Design the front end of a drone's electronics bay. It closes the bay and carries the small camera that the pilot steers by. The datum lies midway between the two front standoffs, on the bay's floor.

- Standoffs: 6 mm in diameter, 37 mm tall, at x = ±20. A plate and the floor close the bay above and below.
- The side walls end in hollows of 5.0 mm radius around the standoffs.
- Camera: 20 mm wide, 19.5 high. It reaches 7 mm behind its pivot and 11.7 ahead, lens included. On each side it has M2 threads, 3.5 mm deep, at the pivot and at a point 5 mm from it, 48 degrees below straight ahead.
- The tilt is set by hand, at least from 5 to 35 degrees up, with stops.
- Its lead leaves to the rear.
- Outdoors, -10 to 45 °C; 60 a year.

A camera between two cheeks, standing on two posts, can be one printed piece. PA12 suits it: tough enough for a nose, and no mould is needed.

Sleeves 9.4 mm across with 6.4 mm bores slide over the standoffs and leave 0.3 mm to the side walls' hollows. Between the cheeks is a 20.3 mm channel, open to front and rear, over a 5 mm floor. A print can come out 0.3 mm narrower, and a channel of the camera's own width, 20 mm, would then keep it out or jam its tilt. The screws draw the cheeks in. The pivot is 9 mm ahead of the standoffs and 18.5 mm up. The camera's lower rear corner swings on a radius of √(7² + 9.75²) = 12.0 mm and clears the floor by 1.5 mm.

A second screw on each side runs in a curved slot of 5 mm radius. Its ends stop the tilt at 0 and 40 degrees, and friction under the heads holds the setting. Pockets thin the cheeks to 2.4 mm there, so a 5 mm screw enters the camera by 2.6 mm and the heads sit inside the outline. The front is rounded, and the skin and the sleeves end 0.3 mm below the upper plate. Sleeves as tall as the standoffs, 37 mm, would keep the floor from seating if they printed longer: 0.3 mm too long would hold it 0.3 mm off. The gap leaves the nose some play in height, so thin foam tape on its top fills whatever gap the print leaves.

The model, in build123d:

```python
"""Nose. It points to -y, and the brief's datum lies at y = -129, z = 0."""

from math import cos, degrees, radians, sin
from build123d import *

M2_CLEAR = 2.4
BAY_H = 37
END_POST = (20, 129)
SLEEVE_D = 9.4
SLEEVE_BORE = 6.4
PRINT_PLAY = 0.3  # skin and sleeves end this far under the upper plate, so that the floor seats on the standoffs
END_W, END_Y = END_POST[0] + 5, END_POST[1] + 5
BELLY_W = 33
NOSE_TIP, NOSE_TIP_W, CHEEK_T, NOSE_FLOOR = -148, 13, 2.4, 5
PILOT_Y, PILOT_Z, PILOT_W = -138, 18.5, 20.3  # 20 mm micro camera mount, M2; the channel has 0.3 to spare for a narrow print
PILOT_TILT, PILOT_RANGE, PILOT_LOCK_R, PILOT_LOCK_ANGLE = 8, (0, 40), 5, 48


def about_y(half):
    return half + [(-x, *rest) for x, *rest in reversed(half)]


UP = (Align.CENTER, Align.CENTER, Align.MIN)
DOWN = (Align.CENTER, Align.CENTER, Align.MAX)


def sleeve_bore():
    with BuildPart() as bore:
        Cylinder(SLEEVE_BORE / 2, BAY_H, align=UP)
        with Locations((0, 0, BAY_H - PRINT_PLAY)):
            Cone(SLEEVE_BORE / 2, SLEEVE_BORE / 2 + 0.5, 0.5, align=DOWN)  # lead-in
    return bore.part


def headroom():
    """What the skin leaves free under the upper plate."""
    with BuildPart() as room:
        with Locations((0, 0, BAY_H)):
            Box(4 * BELLY_W, 4 * END_Y, 2 * PRINT_PLAY)
    return room.part


def pilot_lock(tilt):
    """y and z of the pilot camera's lock screw, from its pivot."""
    a = radians(PILOT_LOCK_ANGLE - tilt)
    return -PILOT_LOCK_R * cos(a), -PILOT_LOCK_R * sin(a)


x, y = END_POST[0], -END_POST[1]
play = degrees((M2_CLEAR - 2) / 2 / PILOT_LOCK_R)
with BuildPart() as nose:
    with BuildSketch():
        Polygon(*about_y([(NOSE_TIP_W, NOSE_TIP), (x + 3.7, y - 2.8), (x, y + 4)]), align=None)
    extrude(amount=BAY_H)
    with BuildSketch(Plane.YZ):
        with BuildLine():
            Polyline((-END_Y - 8, BAY_H), (y + 5, BAY_H), (y + 5, 0), (-END_Y, 0), (NOSE_TIP + 2, 10))
            ThreePointArc((NOSE_TIP + 2, 10), (NOSE_TIP + 0.2, 22), (-END_Y - 8, BAY_H))
        make_face()
    extrude(amount=END_W, both=True, mode=Mode.INTERSECT)
    with Locations((0, y, NOSE_FLOOR)):
        Box(PILOT_W, 50, BAY_H, align=UP, mode=Mode.SUBTRACT)
    add(headroom(), mode=Mode.SUBTRACT)
    with Locations((x, y), (-x, y)):
        Cylinder(SLEEVE_D / 2, BAY_H - PRINT_PLAY, align=UP)
        add(sleeve_bore(), mode=Mode.SUBTRACT)
    for side in (-1, 1):  # pockets for the screws' heads
        with BuildSketch(Plane.YZ.offset(side * (PILOT_W / 2 + CHEEK_T))):
            with Locations((PILOT_Y - 2.6, PILOT_Z - 1.7)):
                RectangleRounded(10.6, 10, 1.5)
        extrude(amount=side * END_W, mode=Mode.SUBTRACT)
    with BuildSketch(Plane.YZ):
        with Locations((PILOT_Y, PILOT_Z)):
            Circle(M2_CLEAR / 2)
            SlotArc(Edge.make_three_point_arc(*[pilot_lock(t) for t in (PILOT_RANGE[0] + play, PILOT_TILT, PILOT_RANGE[1] - play)]), M2_CLEAR)
    extrude(amount=END_W, both=True, mode=Mode.SUBTRACT)

result = nose.part
```
